Main lengthwise beam of the welded frame under a 715 kg, walking-pace outdoor vehicle. Two run side by side and share the load.

Distances are from the beam's front end:
- Length 1,455 mm, between the front and rear body bands.
- The top lies flat under a steel deck.
- Cross tubes, 40 wide and 60 high, butt against the inner side at 158, 728 and 1,308; outriggers of the same section meet the outer side there.
- Upright plates meet the underside at 296, 489 and 728, bumper hangers at 30 and 1,425, and on one of the two beams a further hanger at 1,218.
- Spring struts push up at 393 and 991.
- Load: half the vehicle's weight, spread evenly, at 3 g. The worst place is the 464 mm that overhang the rear strut.
- Wet and salty roads.
- 200 a year.

The rear overhang decides the section. Half of 715 kg at 3 g is 10.5 kN over 1,455 mm, or 7.2 N/mm, and 7.2 x 464² / 2 gives 0.78 kN m.

A rectangular tube of 60 x 40 x 3, standing upright, has a section modulus of about 8,500 mm³. The stress is 92 MPa, against a yield of 355 for S355. Lying flat it would also hold, but with roughly half the stiffness. A closed section resists twist when one wheel meets a bump, which an open channel does poorly.

Its height matches the cross tubes, so all tops lie level under the deck and the joints are plain butt welds. The tube is sawn square to length and has no holes: the frame's other members are welded to its faces, and no drilled section weakens it at the struts. Powder coating after welding keeps the salt off the outside only. It hardly reaches into the bore, whose ends are open behind the body bands, so the tube as drawn would rust from within: cavity wax must be sprayed in from both ends after coating, before the bands go on.

The part in FreeCAD (millimetres):

```python
"""Rail."""

import FreeCAD as App
import Part
from FreeCAD import Vector

BODY_FRONT = -755
BODY_REAR = 715
SKIN = 4
TAPE_T = 1.5
TAPED_FRONT = BODY_FRONT + SKIN + TAPE_T
TAPED_REAR = BODY_REAR - SKIN - TAPE_T
TUBE = (40, 60, 3)
SHEET_T = 2
FRONT_IN, REAR_IN = TAPED_FRONT + SHEET_T, TAPED_REAR - SHEET_T


def rounded_bar(w, h, radius, length):
    """Solid bar with rounded corners, centred on z, from 0 up."""
    bar = Part.makeBox(w, h, length, Vector(-w / 2, -h / 2, 0))
    upright = [e for e in bar.Edges if e.BoundBox.ZLength > length / 2]
    return bar.makeFillet(radius, upright)


def box_tube(section, length):
    """Hollow section to EN 10219, along z from 0."""
    w, h, wall = section
    outer = rounded_bar(w, h, 2 * wall, length)
    inner = rounded_bar(w - 2 * wall, h - 2 * wall, wall, length)
    return outer.cut(inner)


RAIL_L = REAR_IN - FRONT_IN

result = box_tube(TUBE, RAIL_L)
Part.show(result)
```
